Swinging jaw of an air gripper, to which users bolt their own fingers. Datum: pivot axis, x outward, y toward the tip, jaw parallel.

- Pivot pin 6.006, in a slot 16 wide. The slot's root is at y −15, its cheeks end at y 10, and the housing's side is at x 5.5.
- Drive: a strut 6 thick with ends of radius 4, on a 5.008 x 14 pin at (−7, −9). It comes from the inner side, pushing outward.
- A sliding crosshead reaches x −15.5; the jaw opens 20 degrees and closes 2 past parallel.
- Finger: on the inner side, M5 screws from outside at y 15 and 26.
- Loads: 9.18 Nm closing with the part at y 40, about 32 Nm if this jaw stalls alone; at rest 11 Nm of sideways tilt and 180 N along y.
- Dry, open to dust. 1,600 a year, two per gripper.

The jaw is a bell crank: a straight finger in front of the pivot and a tail inward and behind it. Both bores must resist wear while the finger must not snap, so I mill it from 16MnCr5, case-harden it, grind the sides and hone the bores.

The pivot pin takes tilt first. The jaw is 15.9 mm wide, so the slot's cheeks catch it if wear or overload lets it lean further. The back lies flush with the housing and leaves 2.5 mm outside the pivot bore. In a grip the pin presses on the other, thick side.

The finger is 6.5 mm thick. Its weakest section is at the first screw hole. There 230 N on a 25 mm arm gives about 120 MPa, and a stall about 410 MPa, which the tough core should bear. The counterbores are 4 mm deep and keep 2.5 mm under the screw heads, which therefore stand 1 mm proud.

The tail is forked by a 6.3 mm slot. Its floor slants, leaving 0.6 mm to the strut and 3.5 mm of steel to the pivot bore. The corners of slot and counterbores have 0.5 mm radii because the steel is hardened.

The part in FreeCAD (millimetres):

```python
"""Jaw."""

from math import asin, atan2, cos, pi, sin

import FreeCAD as App
import Part
from FreeCAD import Vector

WIDTH = 60
LEAD = 0.3
SLOT = 16
M5_CLEAR = 5.5
PIVOT_X = 24.5
JAW_WIDTH = SLOT - 0.1
JAW_BACK = WIDTH / 2 - PIVOT_X
JAW_THICK, JAW_TIP, JAW_HEEL = 6.5, 34.5, 12
JAW_SEAT = JAW_BACK - JAW_THICK
JAW_EDGE, TIP_RADIUS, HEEL_RADIUS = 0.5, 0.8, 1.2
FINGER_HOLES, FINGER_BORE = (15, 26), 9.5  # ISO 4762 M5 screws hold the user's fingers on the inner face
FINGER_EDGE, FINGER_SEAT_EDGE = 0.2, 0.5
FINGER_SINK, ROOT = 4, 0.5  # depth of their counterbores; radius of inside corners in hardened steel
TAIL, EAR = (-7, -9), 4.5  # the link pin in the jaw's tail, and the radius round a link pin
JAW_KNEE, JAW_ROOT, BLEND = 3, 6, 3.5  # the lever runs into the finger
CLEVIS, CLEVIS_SLANT, CLEVIS_FLOOR = 6.3, 40, 4.6
JAW_BORE = 6.04
PIN_SEAT = 5.025
TOL = 1e-3


def hole(origin, way, d, depth, lead=0.0, root=0.0):
    """Tool for a hole in a face that looks this way, with a lead-in chamfer and a rounded floor if asked."""
    tool = Part.makeCylinder(d / 2, depth, origin, -way)
    if root:
        end = origin - way * depth
        tool = tool.makeFillet(root, [e for e in tool.Edges if e.CenterOfMass.distanceToPoint(end) < TOL])
    if lead:
        tool = tool.fuse(Part.makeCone(d / 2 + lead, d / 2, lead, origin, -way))
    return tool


def clevis_slot(depth):
    """The slot for a link, with its floor toward +x; it opens toward -x."""
    slot = Part.makeBox(depth, JAW_TIP, CLEVIS, Vector(CLEVIS_FLOOR - depth, -JAW_TIP / 2, -CLEVIS / 2))
    corners = [
        e for e in slot.Edges
        if abs(e.CenterOfMass.x - CLEVIS_FLOOR) < TOL and abs(e.CenterOfMass.y) < TOL
    ]
    return slot.makeFillet(ROOT, corners)


def jaw_body():
    """Straight back, finger, lever and the round tail that takes the link pin."""
    z = -JAW_WIDTH / 2
    tail, heel = Vector(*TAIL, z), Vector(JAW_BACK, -JAW_HEEL, z)
    reach = heel - tail
    angle = atan2(reach.y, reach.x) + asin(EAR / reach.Length) - pi / 2
    touch = tail + Vector(cos(angle), sin(angle), 0) * EAR
    inner = TAIL[0] - EAR
    lines = Part.makePolygon([
        touch,
        heel,
        Vector(JAW_BACK, JAW_TIP, z),
        Vector(JAW_SEAT, JAW_TIP, z),
        Vector(JAW_SEAT, JAW_ROOT, z),
        Vector(inner, JAW_KNEE, z),
        Vector(inner, TAIL[1], z),
    ])
    arc = Part.Arc(Vector(inner, TAIL[1], z), tail - Vector(0, EAR, 0), touch).toShape()
    body = Part.Face(Part.Wire(lines.Edges + [arc])).extrude(Vector(0, 0, JAW_WIDTH))
    for corners, radius in (
        (((JAW_BACK, JAW_TIP), (JAW_SEAT, JAW_TIP)), TIP_RADIUS),
        (((JAW_BACK, -JAW_HEEL),), HEEL_RADIUS),
        (((JAW_SEAT, JAW_ROOT),), BLEND),
        (((inner, JAW_KNEE),), BLEND),
    ):
        edges = [
            e for e in body.Edges
            if any(e.CenterOfMass.distanceToPoint(Vector(x, y, 0)) < TOL for x, y in corners)
        ]
        body = body.makeFillet(radius, edges)
    return body


jaw = jaw_body()
sides = [e for e in jaw.Edges if abs(abs(e.CenterOfMass.z) - JAW_WIDTH / 2) < TOL]
jaw = jaw.makeChamfer(JAW_EDGE, sides)
for side in (1, -1):
    way = Vector(0, 0, side)
    jaw = jaw.cut(hole(Vector(0, 0, side * JAW_WIDTH / 2), way, JAW_BORE, JAW_WIDTH, LEAD))
    jaw = jaw.cut(hole(Vector(*TAIL, side * JAW_WIDTH / 2), way, PIN_SEAT, JAW_WIDTH, LEAD))

# Clevis for the link; its floor slants away from the pivot
clevis = clevis_slot(CLEVIS_FLOOR + 2 * EAR)
clevis.Placement = App.Placement(Vector(*TAIL, 0), App.Rotation(Vector(0, 0, 1), CLEVIS_SLANT))
jaw = jaw.cut(clevis)

for y in FINGER_HOLES:
    jaw = jaw.cut(hole(Vector(JAW_BACK, y, 0), Vector(1, 0, 0), FINGER_BORE, FINGER_SINK, FINGER_EDGE, ROOT))
    jaw = jaw.cut(hole(Vector(JAW_SEAT, y, 0), Vector(-1, 0, 0), M5_CLEAR, JAW_THICK, FINGER_SEAT_EDGE))

result = jaw.removeSplitter()
Part.show(result)
```
